At the roof of a cooling cabinet, a factory-made copper riser meets the installer's pipe. We need the fitting between them, permanently joined to the riser and detachable from the site pipe.

Below is the riser: 12.7 mm outside, 10.7 mm bore. Foam insulation with a 14 mm bore butts against the fitting's lower end and is cemented there. Taking that end as datum, at least 30 mm must stand above it, bare, for spanners. The fitting must pass a 31 mm roof grommet.

Above is a 1/2 inch flared tube with a 3/4-16 UNF nut, to SAE J513: a 45° nose from 11.1 to 16.3 mm, and 19 mm from tip to shoulder. The nut is tightened to 62 N m, none of which may reach the copper.

Inside is R410A gas at up to 42 bar and 90 °C. Keep the passage at 10 mm or more. Yearly need: 1,500.

62 N m would twist the riser, so the fitting needs its own spanner hold. That makes hexagon bar the natural stock: CW617N brass, 22 mm across flats, turned at both ends. Forging dies would not pay for 1,500 a year. Its 25.4 mm corners pass the grommet.

The lower end is a 12.8 mm socket, 12 mm deep, which leaves 0.05 mm a side for silver brazing. The tube stops on the shoulder where the bore narrows to 10.3 mm. At 42 bar the end thrust of 530 N puts only 1.1 MPa of shear on the joint.

An 8 mm neck, 19 mm across, offers the foam a face for cement. The hexagon is 13 mm long and the male end 19 mm, so 40 mm stands bare.

A 3 mm relief, 16.9 mm across, lets the threading tool run out. Full torque puts 76 MPa of shear on it, so brazing must not overheat the brass.

The part in FreeCAD (millimetres):

```python
"""Gas adaptor."""

import FreeCAD as App
import Part
from FreeCAD import Vector
from math import cos, radians, sin, tan

BREAK = 0.3  # broken edges
HEX_CHAMFER = 30  # degrees
RELIEF = 3  # behind a male thread
CLEAR = 1  # of the turned blank, outside the hexagon's corners

thread_d, male_l = 19.05, 19  # 3/4-16 UNF, SAE J513 1/2 flare
nose_d, pilot_d, pilot_l, male_bore, undercut_d = 11.1, 16.3, 5, 10.3, 16.9  # the adaptor's nose and relief
hex_af, hex_l, neck_d, neck_l = 22, 13, 19, 8
socket_d, lap = 12.8, 12  # braze socket
adaptor_l = neck_l + hex_l + male_l


def corner_r(af):
    return af / 2 / cos(radians(30))


def corner_drop(af):
    """Length of the chamfer that takes a hexagon's corners down to just inside its flats."""
    return (corner_r(af) - af / 2 + BREAK) * tan(radians(HEX_CHAMFER))


tip, shoulder = adaptor_l, neck_l + hex_l
face_r = hex_af / 2 - BREAK
blank_r = corner_r(hex_af) + CLEAR
drop = corner_drop(hex_af) + CLEAR * tan(radians(HEX_CHAMFER))
crest = (thread_d - pilot_d) / 2

profile = [
    (socket_d / 2 + BREAK, 0), (neck_d / 2 - BREAK, 0), (neck_d / 2, BREAK), (neck_d / 2, neck_l),
    (face_r, neck_l), (blank_r, neck_l + drop),
    (blank_r, shoulder - drop), (face_r, shoulder),
    (undercut_d / 2, shoulder), (undercut_d / 2, shoulder + RELIEF), (thread_d / 2, shoulder + RELIEF),
    (thread_d / 2, tip - pilot_l - crest), (pilot_d / 2, tip - pilot_l),
    (pilot_d / 2, tip - (pilot_d - nose_d) / 2), (nose_d / 2, tip),
    (male_bore / 2, tip), (male_bore / 2, lap), (socket_d / 2, lap), (socket_d / 2, BREAK),
]
points = [Vector(r, 0, z) for r, z in profile]
turned = Part.Face(Part.makePolygon(points + points[:1])).revolve(Vector(0, 0, 0), Vector(0, 0, 1), 360)

corners = [
    Vector(corner_r(hex_af) * cos(radians(60 * i)), corner_r(hex_af) * sin(radians(60 * i)), 0)
    for i in range(6)
]
hexagon = Part.Face(Part.makePolygon(corners + corners[:1])).extrude(Vector(0, 0, tip))

result = turned.common(hexagon)
Part.show(result)
```
